- A distance piece on a robot's 12 mm elbow shaft. It keeps a levelling lever in its lane beside the forearm's side plate.
- Datum: the arm's middle plane, measured along the shaft.
- The plate's inner face stands at 29 mm.
- The lever's ball bearing ends at 15 mm. Its inner ring is 12 × 16 mm; the seal and outer ring next to it turn against it.
- Everything on the shaft is clamped in one stack by M8 end screws at 12 N m, about 7.5 kN.
- The spacer doesn't turn on the shaft. The elbow is open to room air and dust.
- 300 a year.

The length follows from the stack: 29 − 15 = 14 mm. The end faces must be square, since the clamping force passes through them and a skew face would bend the shaft.

The outside is 16 mm, the same as the bearing's inner ring. Anything larger would rub on the seal. The bore is 12.1 mm, so the spacer slides on freely and the shaft alone does the centring.

That leaves a thin wall. With the chamfers taken off, the end faces have 64 mm², and 7,500 / 64 is 117 MPa. Stainless 303 carries that with about half its yield in hand, and it needs no coating in an open joint. It is turned and bored from bar and parted slightly long; a second clamping faces the parted end square, to 14 mm, and chamfers it.

CAD program (CadQuery, mm):

```python
"""Triangle spacer; the triangle is the levelling lever. z = 0 is the end on the plate's inner face, 29 mm from the arm's middle plane, and z runs toward that plane."""

import cadquery as cq

BEARING_FLANGE = 1.5
MAIN_BEARING = (12, 32, 10, 34.5, 18.5, 2.5)  # F6201, at the shaft's ends; only its bore counts here
TRIANGLE_BEARING = (12, 24, 6, 26.5, 16, BEARING_FLANGE)  # F6901
ANCHOR_FACE = 4.5
FORE_IN = 29
SHAFT_D, SPACER_D, SPACER_PLAY = MAIN_BEARING[0], 16, 0.1
TRIANGLE_FAR = ANCHOR_FACE + 2 * (TRIANGLE_BEARING[2] - BEARING_FLANGE)  # where the far bearing's flange begins
TRIANGLE_SPACER = FORE_IN - TRIANGLE_FAR - BEARING_FLANGE


def make_sleeve(bore, outside, length):
    return (
        cq.Workplane("XY")
        .circle(outside / 2)
        .circle(bore / 2)
        .extrude(length)
        .edges("%CIRCLE")
        .edges(cq.selectors.RadiusNthSelector(0))
        .chamfer(0.3)
        .edges("%CIRCLE")
        .edges(cq.selectors.RadiusNthSelector(-1))
        .chamfer(0.2)
    )


result = make_sleeve(SHAFT_D + SPACER_PLAY, SPACER_D, TRIANGLE_SPACER)
```
